Under the winch shelf of a cable robot, two lines leave toward the front through swivelling sheave blocks. We need the piece that carries both swivels.

It hangs under two shelf rails, 6 mm thick, which begin 60 mm each side of the centre line. They have M5 threads 72 mm from that line, at 75 and 105 mm behind the frame's front plane. Rails and frame are welded. The swivel axes are level, point straight ahead, and lie 38 mm each side of the centre line, 15 mm under the rails. Each spindle runs in two flanged bearings F6901: 12 × 24 × 6 mm, flange 26.5 × 1.5 mm. The front bearing's flange seats 65 mm behind the front plane.

Count on 336 N from each line, square to the axis and 77 mm ahead of that seat. Other spindles begin at 135 mm. Ten a year.

The bearings' spacing settles the depth. In a 50 mm deep bar their centres are 47 mm apart, and the rear one carries 336 × 78.5 / 47 = 561 N. In a 25 mm bar they would be 22 mm apart and the load about 1,200 N. So the bar is 50 mm deep, from 65 to 115 mm, 20 mm clear of the spindles behind.

Its height is 30 mm, which puts the axes in the middle and leaves 3 mm of wall over each 24 mm seat. The seats are reamed straight through to 23.99 mm, so both bearings share one axis. Their flanges take the thrust.

The bar is 170 mm long and overlaps each rail by 25 mm. Four 6.2 mm holes give M5 screws room to meet threads in welded rails. With both lines pulling, the bar tips about its rear edge, and the two front screws carry about 1 kN each.

It is sawn from 6061-T6 flat bar, then drilled and reamed in a jig.

The part in FreeCAD (millimetres):

```python
"""Front bridge. The origin is the bar's centre, 90 mm behind the frame's front plane and 15 mm under the rails; y points to the rear, z up."""

import FreeCAD as App
import Part
from FreeCAD import Vector

TOP_SWIVEL_BEARING = (12, 24, 6)  # F6901
TOP_SWIVEL_SPAN = 50  # the mount's depth
BRIDGE_LENGTH = 170
BRIDGE_H = 30
BRIDGE_SCREW_X = 72
BRIDGE_SCREW_Y = (-15, 15)
TOP_LINE_X = 38
WIDE_CLEAR = 6.2  # for M5 screws that go into two welded pieces
UP = Vector(0, 0, 1)

SWIVEL_PRESS = 0.01  # M7; the flanges take the thrust
BRIDGE_HOLES = [Part.makeCylinder((TOP_SWIVEL_BEARING[1] - SWIVEL_PRESS) / 2, TOP_SWIVEL_SPAN + 4,
                                  Vector(s * TOP_LINE_X, -TOP_SWIVEL_SPAN / 2, 0), Vector(0, 1, 0))
                for s in (1, -1)]
BRIDGE_HOLES += [Part.makeCylinder(WIDE_CLEAR / 2, BRIDGE_H + 3, Vector(s * BRIDGE_SCREW_X, y, -BRIDGE_H / 2), UP)
                 for s in (1, -1) for y in BRIDGE_SCREW_Y]

bar = Part.makeBox(BRIDGE_LENGTH, TOP_SWIVEL_SPAN, BRIDGE_H,
                   Vector(-BRIDGE_LENGTH / 2, -TOP_SWIVEL_SPAN / 2, -BRIDGE_H / 2))
bar = bar.cut(BRIDGE_HOLES)

result = bar
Part.show(result)
```
